Inside the robot's neck, two 6004 bearings (20 × 42 × 12 mm) sit in one 42 mm bore, 50 mm apart from centre to centre. Design the spacer between their outer rings.

Taking the lower bearing's top face as zero, the upper bearing starts at 38.0 mm. The inner rings are clamped over a separate sleeve, 25 mm in diameter and exactly 38.0 mm long, that turns with the head. The lower bearing rests on a lip in the bore and locates the head. The upper one is kept in by a circlip and must never be squeezed between the spacers.

If somebody lifts the robot by its head, the upper bearing passes the weight to the circlip; at worst all of it, about 390 N, goes through your spacer. It doesn't turn. 12 a year.

The length settles this part. At 37.8 mm it is 0.2 mm shorter than the inner sleeve, so tightening the shaft nut clamps the inner rings only, and the upper outer ring keeps a little float. Turn the length to ±0.05 mm, which leaves at least 0.15 mm: the medium general tolerance of ISO 2768, ±0.3 mm, would let the spacer come out longer than the sleeve.

The outside is 41.8 mm, a loose fit in the 42 mm bore, because the bearings do the centring. It too needs a limit of its own, ±0.1 mm: at ±0.3 mm it could come out at 42.1 mm and not go in. The 37 mm bore leaves a 2.4 mm wall that bears on the outer rings and stays 6 mm clear of the turning sleeve.

Lifting by the head presses it with at most 390 N on 297 mm², or 1.3 MPa, so aluminium 6061 is ample. It is turned from tube, which gives flat, parallel ends. All edges have 0.4 mm chamfers to slide past the circlip groove.

CAD program (CadQuery, mm):

```python
"""Outer spacer."""

import cadquery as cq

SLEEVE_EDGE = 0.4
NECK_BEARING_W = 12
NECK_BEARING_PITCH = 50
NECK_SPACER_L = NECK_BEARING_PITCH - NECK_BEARING_W
OUTER_SPACER = (41.8, 37)
OUTER_FLOAT = 0.2


def tube(outer, inner, length, edge=0.0):
    sleeve = cq.Workplane("XY").circle(outer / 2).circle(inner / 2).extrude(length)
    if edge:
        sleeve = sleeve.edges("%CIRCLE").chamfer(edge)
    return sleeve


result = tube(*OUTER_SPACER, NECK_SPACER_L - OUTER_FLOAT, SLEEVE_EDGE)
```
